A wrapping robot's power electronics stand upright beside its batteries and must come out upwards as one set for repair. They are two motor drives (124 x 70 x 38 mm), a contactor (72 x 44 x 50 mm), a safety relay (110 x 48 x 32 mm) and a control board (150 x 100 mm on 12 mm standoffs), about 1.5 kg in all. Positions count from the floor under the middle of the rear axle. One M6 thread is in a ledge 81 mm high, 204 mm forward and 210 mm to the right. Another is in a deck 150 mm high that begins 457 mm forward; this thread is 477 mm forward and 168 mm to the right. A plate of the frame, 140 mm high, bounds the ledge 226 mm to the right. Up to 446 mm forward, batteries and their tray fill everything within 184 mm of the centreline. The lid's ribs leave 320 mm of height. 200 are needed a year.

The set is light, so the carrier is one sheet of 4 mm S235, laser-cut, folded and zinc plated. It stands upright with its back 185 mm from the centreline, just clear of the batteries' tray, and all units face outward.

The two threads are at different heights. A foot folded outward rests on the ledge, and a tab at the front, folded inward past the batteries, rests on the deck. The lower edge slopes up between them to clear the deck's rear edge. Two screws from above free the whole set.

The drives sit one above the other with the relay below them, and the board is above the contactor. Twelve M4 holes are tapped in the sheet, nearly six turns each, so no nuts are needed at the back. Six 4.2 mm holes take the board's pressed-in standoffs. The top edge is at 316 mm, under the ribs.

CAD program (FreeCAD, mm):

```python
"""Drive plate."""

import math
import FreeCAD as App
import Part
from FreeCAD import Vector

DOWN = Vector(0, 0, -1)
LEFT = Vector(0, 1, 0)
CLEAR = {3: 3.4, 4: 4.5, 5: 5.5, 6: 6.6, 8: 9, 10: 11, 12: 13.5}  # ISO 273 medium


def grid(us, vs):
    return [(u, v) for u in us for v in vs]


def about(centre, size):
    return centre - size / 2, centre + size / 2


POCKET_X, POCKET_Z = (107, 319), (31, 75)  # a pocket for a truck's fork; its roof is the ledge
PLATE = 10
POCKET_T = 6
DECK_Z = 140
DECK_X = 457
DECK_TOP, POCKET_TOP = DECK_Z + PLATE, POCKET_Z[1] + POCKET_T
RACK_T, RACK_Y, RACK_X, RACK_TOP, RACK_FOOT, RACK_TAB = 4, 189, (194, 492), 316, 222, (462, 156)  # the plate lifts out through the lid's opening with its units on it
RACK_SCREWS = (204, 210), (477, 168)  # on the ledge, and on the deck
DC_DRIVE, DC_DRIVES = (124, 70, 38), [(276, 272), (276, 188)]
CONTACTOR, CONTACTOR_AT, RELAY, RELAY_AT = (72, 44, 50), (380, 175), (110, 48, 32), (276, 118)
BOARD = (150, 100)
BOARD_AT = (415, 258)
BOARD_HOLES = grid((-BOARD[0] / 2 + 5, 0, BOARD[0] / 2 - 5), (-BOARD[1] / 2 + 5, BOARD[1] / 2 - 5))


def across(points, y):
    return [Vector(x, y, z) for x, z in points]


def drill(shape, d, spots, way, depth):
    return shape.cut([Part.makeCylinder(d / 2, depth, spot, way) for spot in spots])


def flange(xs, back, end, z, t, r):
    """Bend of inner radius r and the flat beyond it, with its underside at z. It runs from the sheet's face at y = back to y = end."""
    way = 1 if end > back else -1
    y, top = back + way * (r + t), z + r + t

    def at(radius, angle):
        a = math.radians(angle)
        return Vector(xs[0], y - way * radius * math.cos(a), top - radius * math.sin(a))

    inner = [at(r, angle) for angle in (0, 45, 90)]
    outer = [at(r + t, angle) for angle in (90, 45, 0)]
    tip = [Vector(xs[0], end, z + t), Vector(xs[0], end, z)]
    section = Part.Wire([
        Part.Arc(*inner).toShape(),
        Part.LineSegment(inner[2], tip[0]).toShape(),
        Part.LineSegment(tip[0], tip[1]).toShape(),
        Part.LineSegment(tip[1], outer[0]).toShape(),
        Part.Arc(*outer).toShape(),
        Part.LineSegment(outer[2], inner[0]).toShape(),
    ])
    return Part.Face(section).extrude(Vector(xs[1] - xs[0], 0, 0))


def box_holes(size, centre=(0, 0)):
    """Where an electrical unit is screwed down: two holes if it is narrow, else four."""
    holes = grid(about(0, size[0] - 12), about(0, size[1] - 20) if size[1] > 50 else [0])
    return [(centre[0] + u, centre[1] + v) for u, v in holes]


RACK_UNITS = [(DC_DRIVE, DC_DRIVES[0]), (DC_DRIVE, DC_DRIVES[1]), (CONTACTOR, CONTACTOR_AT), (RELAY, RELAY_AT)]
RACK_HOLES = [hole for unit in RACK_UNITS for hole in box_holes(*unit)]
STANDOFFS = [(BOARD_AT[0] + u, BOARD_AT[1] + v) for u, v in BOARD_HOLES]

(back, front), (tab_x, tab_y), y = RACK_X, RACK_TAB, -RACK_Y
floor, foot_end, neck = POCKET_TOP + RACK_T, POCKET_X[1] - 4, (DECK_X - 5, DECK_TOP + 16)

# The flat of the plate starts where the bends end
foot_bend, tab_bend = POCKET_TOP + 2 * RACK_T, DECK_TOP + 2 * RACK_T
slope_x = foot_end + (foot_bend - floor) * (neck[0] - foot_end) / (DECK_Z - 5 - floor)
outline = across([(back, foot_bend), (slope_x, foot_bend), (neck[0], DECK_Z - 5), neck, (tab_x, neck[1]),
                  (tab_x, tab_bend), (front, tab_bend), (front, RACK_TOP), (back, RACK_TOP)], y)
plate = Part.Face(Part.makePolygon(outline + outline[:1])).extrude(LEFT * RACK_T)

foot = flange((back, foot_end), y + RACK_T, -RACK_FOOT, POCKET_TOP, RACK_T, RACK_T)
tab = flange((tab_x, front), y, -tab_y, DECK_TOP, RACK_T, RACK_T)
plate = plate.multiFuse([foot, tab]).removeSplitter()

plate = drill(plate, CLEAR[6], [Vector(u, -v, z + RACK_T) for (u, v), z in zip(RACK_SCREWS, (POCKET_TOP, DECK_TOP))], DOWN, RACK_T)
plate = drill(plate, 4, across(RACK_HOLES, y), LEFT, RACK_T)
plate = drill(plate, 4.2, across(STANDOFFS, y), LEFT, RACK_T)

result = plate.removeSplitter()
Part.show(result)
```
